In an upright separator, helium with oil mist enters a chamber at the top, goes down a central tube and passes outward through a glass-fibre sleeve. Please design the wall between the top chamber and the clean space below.

- Vessel: bored to 109.5 mm from above, down to a ledge where the bore narrows to 108.3 mm. The wall goes in from above.
- Central tube: steel, 34.925 mm outside. It passes through the wall, ends 8 mm above the ledge and carries the fibre sleeve.
- Pressure: the upper side can be 1 bar above the lower when the sleeve is loaded with oil.
- No mist may pass round either edge. Any loose particle would end up in the helium.
- Required: 2,000 a year.

The ledge does most of the work. The higher pressure is above, so it presses the wall down on the ledge: 0.1 × π/4 × 109.3² = 940 N at 1 bar. The weld round the rim then mainly has to seal.

A flat ring is enough. Its outside is 109.3 mm, which drops into the 109.5 mm bore with 0.2 mm of play and still lies on the ledge by about half a millimetre all round. The hole is 35.1 mm, a close fit on the central tube, so a small weld closes the gap. The ring is 3.04 mm thick, and the tube stands 5 mm above it, which leaves a corner for that weld.

S235 sheet welds to both neighbours. It must be bought pickled, because the mill scale on plain hot-rolled sheet would flake off into the helium. The laser cuts both edges in one go, without a tool, and with nitrogen, so that no oxide is left on them. The ring is then deburred and left bare, so that neither burrs nor paint get into the helium.

CAD program (build123d, mm):

```python
"""Partition."""

from math import radians, sin, tan
from build123d import *

BASE_T = 3.04
SLIP = 0.1  # in sockets and laps that are brazed or welded
PARTITION_SEAT = 109.5
CORE_D = 34.925


def rounded_line(points, radii, closed=False):
    """Lines through the points, with an arc of the given radius at each corner."""
    spans = []
    for k, (b, radius) in enumerate(zip(points, radii)):
        if not radius:
            spans.append((b, None, b))
            continue
        u, v = (points[k - 1] - b).normalized(), (points[(k + 1) % len(points)] - b).normalized()
        half = radians(u.get_angle(v)) / 2
        spans.append((b + u * (radius / tan(half)), b + (u + v).normalized() * (radius / sin(half) - radius), b + v * (radius / tan(half))))
    edges = []
    for span, following in zip(spans, spans[1:] + spans[:closed]):
        if span[1] is not None:
            edges.append(Edge.make_three_point_arc(*span))
        edges.append(Edge.make_line(span[2], following[0]))
    return Wire(edges)


def outline(points):
    """A sketch from its corners, (u, v) or (u, v, radius)."""
    return Face(rounded_line([Vector(*p[:2]) for p in points], [p[2] if len(p) > 2 else 0 for p in points], closed=True))


def turned(profile, mode=Mode.ADD):
    """Revolves corners (diameter, z) or (diameter, z, radius) about z."""
    revolve(Plane.XZ * outline([(p[0] / 2, *p[1:]) for p in profile]), Axis.Z, mode=mode)


def ring(outside, bore, z0, z1, mode=Mode.ADD):
    turned([(bore, z0), (outside, z0), (outside, z1), (bore, z1)], mode)


with BuildPart() as partition:
    ring(PARTITION_SEAT - 2 * SLIP, round(CORE_D + 2 * SLIP, 1), 0, BASE_T)

result = partition.part
```
